- Carries the wearer's thumb effort from a ring on the stump to a prosthetic thumb tip.
- Datum: knuckle hinge J at (0, 0), X toward the tip, Y out of the thumb's back; Z = 0 is the side face of the anchor at J. This part runs beside that face with 0.4 mm of clearance.
- Tip hinge M at (63.8, -19.8). J and M each take a pressed bronze bush, 4.53 mm outside, made for a piece 3.8 mm thick.
- The ring's seat is centred at (39.7, -3.5) and Z = -2.5, is 5.2 mm wide and slopes 22° down toward the tip. An M2 x 6 countersunk screw from above holds the ring.
- From this position the part turns 10° up and 55° down. Behind J the anchor has two stop faces, 2 mm from J's centre, at 45° above and below X.
- Load: 2 N m from the stump against either stop.
- Sweat and washing; 100 a year.

Most of this link is a flat bar, but the ring hangs beside its plane. I laser-cut the outline from 304 plate and mill the bar down to 3.8 mm, which leaves an ear standing out at the ring's seat. Seat and bar are then one piece, with no joint to work loose.

The bar is 4.6 mm deep. Even with the whole 2 N m in it, 2000 / 13.4 = 149 MPa, against a yield of 230.

The ear is 6 mm long and 3.2 mm deep, tilted by 22°. The countersunk screw goes through it and has 2.8 mm left for the ring.

Two lugs behind J end the travel. Each has a flat that lies on its stop face at one end of the 65° range. They run into the bar with 10 mm blends, as the whole stop moment passes there. The eyes are reamed to 4.5 mm in one jig, which keeps the two hinges parallel.

CAD program (CadQuery, mm):

```python
"""Thumb link. Hinge J is at X = Y = 0; the anchor's side face, which is the brief's Z = 0, lies at Z = 3.4 here."""

import math
import cadquery as cq

BAR_T = 3.8
GAP = 0.4
EYE_R = 3.2
BLEND_R = 1.8
EDGE_R = 0.4
LEAD_IN = 0.3
EYE_BORE = 4.5
SMALL_CLEAR = 2.2
SMALL_SINK = 4.5
STOP_FACE, STOP_ANGLE, LUG_L, LUG_R, LUG_BACK, LUG_BLEND = 2.0, 45, 4.6, 0.8, 7, 10
J, M = cq.Vector(57, -3.2), cq.Vector(120.8, -23)
THUMB_LINK_BENDS, THUMB_LINK_H = [((76.5, 7.8), 13), ((93, -5.6), 20), ((114.5, -5), 14)], 4.6
CORE_TOP = 3.4  # the upper face between the thumb's two bars
THUMB_LINK_Z = CORE_TOP + GAP
THUMB_RANGE = (-10, 55)
EAR, EAR_TILT, EAR_L, EAR_H, EAR_END = cq.Vector(97.3, -5.2, 0.9), 22, 6.0, 3.2, -1.7
BAR_ORIGIN = (0, 0, THUMB_LINK_Z)


def polar(r, degrees):
    return cq.Vector(r * math.cos(math.radians(degrees)), r * math.sin(math.radians(degrees)))


def heading(v):
    return math.degrees(math.atan2(v.y, v.x))


def blended(body, radius):
    """The bar with the inside corners of its outline rounded."""
    outer = body.faces("<Z").val().outerWire()
    wire = outer.offset2D(radius)[0].offset2D(-radius)[0]
    return cq.Workplane(origin=BAR_ORIGIN).add(wire).toPending().extrude(BAR_T)


def strip(start, bends, end, height):
    """A bar of even height, round at its ends, along straights and bends (corner, radius)."""
    corners = [start, *(cq.Vector(*corner) for corner, _ in bends), end]
    path = cq.Workplane(origin=BAR_ORIGIN).moveTo(start.x, start.y)
    for before, corner, after, (_, r) in zip(corners, corners[1:], corners[2:], bends):
        way_in, way_out = (corner - before).normalized(), (after - corner).normalized()
        setback = r * math.tan(way_in.getAngle(way_out) / 2)
        p, q = corner - way_in * setback, corner + way_out * setback
        path = path.lineTo(p.x, p.y).tangentArcPoint(q, relative=False)
    return path.lineTo(end.x, end.y).offset2D(height / 2).extrude(BAR_T)


def hull(*circles):
    """The plate that a belt takes round circles (centre, radius), listed anticlockwise."""
    pairs = list(zip(circles, circles[1:] + circles[:1]))
    ways = [heading(q - p) - math.degrees(math.acos((r - s) / (q - p).Length)) for (p, r), (q, s) in pairs]
    start = circles[0][0] + polar(circles[0][1], ways[-1])
    belt = cq.Workplane(origin=BAR_ORIGIN).moveTo(start.x, start.y)
    for ((p, r), (q, s)), before, way in zip(pairs, ways[-1:] + ways, ways):
        belt = belt.threePointArc(p + polar(r, before + (way - before) % 360 / 2), p + polar(r, way))
        corner = q + polar(s, way)
        belt = belt.lineTo(corner.x, corner.y)
    return belt.close().extrude(BAR_T)


def lugs(hinge, bends, travel):
    """A driven link's heel and nose, braced to its bar: at the two ends of its travel their faces lie on the anchor's stop faces."""
    shapes, back = [], hinge + polar(LUG_BACK, heading(cq.Vector(*bends[0][0]) - hinge))
    for way, angle in zip((-1, 1), travel):
        along, out = polar(1, 180 + angle + way * STOP_ANGLE), polar(1, 180 + angle - way * (90 - STOP_ANGLE))
        circles = [(hinge + along * LUG_L + out * (STOP_FACE - LUG_R), LUG_R), (hinge, STOP_FACE), (back, LUG_R)]
        shapes.append(hull(*circles[::-way]))
    return shapes


heel, nose = lugs(J, THUMB_LINK_BENDS, THUMB_RANGE)
bar = blended(strip(J, THUMB_LINK_BENDS, M, THUMB_LINK_H).union(heel).union(nose), LUG_BLEND)
hinge_eyes = cq.Workplane(origin=BAR_ORIGIN).pushPoints([(J.x, J.y), (M.x, M.y)]).circle(EYE_R).extrude(BAR_T)
link = blended(bar.union(hinge_eyes), BLEND_R).faces("|Z").edges().fillet(EDGE_R)

ear = (
    cq.Workplane(cq.Plane(origin=(EAR.x, EAR.y, EAR_END), xDir=polar(1, -EAR_TILT), normal=(0, 0, 1)))
    .rect(EAR_L, EAR_H)
    .extrude(THUMB_LINK_Z + 1 - EAR_END)
    .edges("|Z")
    .fillet(0.6)
)
link = link.union(ear)

# the reamed holes for the bushes, with the lead-in at each mouth
for hinge in (J, M):
    mouth = cq.Plane(origin=(hinge.x, hinge.y, THUMB_LINK_Z), xDir=(1, 0, 0), normal=(0, 0, -1))
    link = link.copyWorkplane(cq.Workplane(mouth)).cskHole(EYE_BORE, EYE_BORE + 2 * LEAD_IN, 90)

EAR_UP = polar(1, 90 - EAR_TILT)
ear_face = cq.Plane(origin=EAR + EAR_UP * (EAR_H / 2), xDir=(0, 0, 1), normal=EAR_UP)
link = link.copyWorkplane(cq.Workplane(ear_face)).cskHole(SMALL_CLEAR, SMALL_SINK, 90, EAR_H + 1)

result = link.translate((-J.x, -J.y, 0))
```
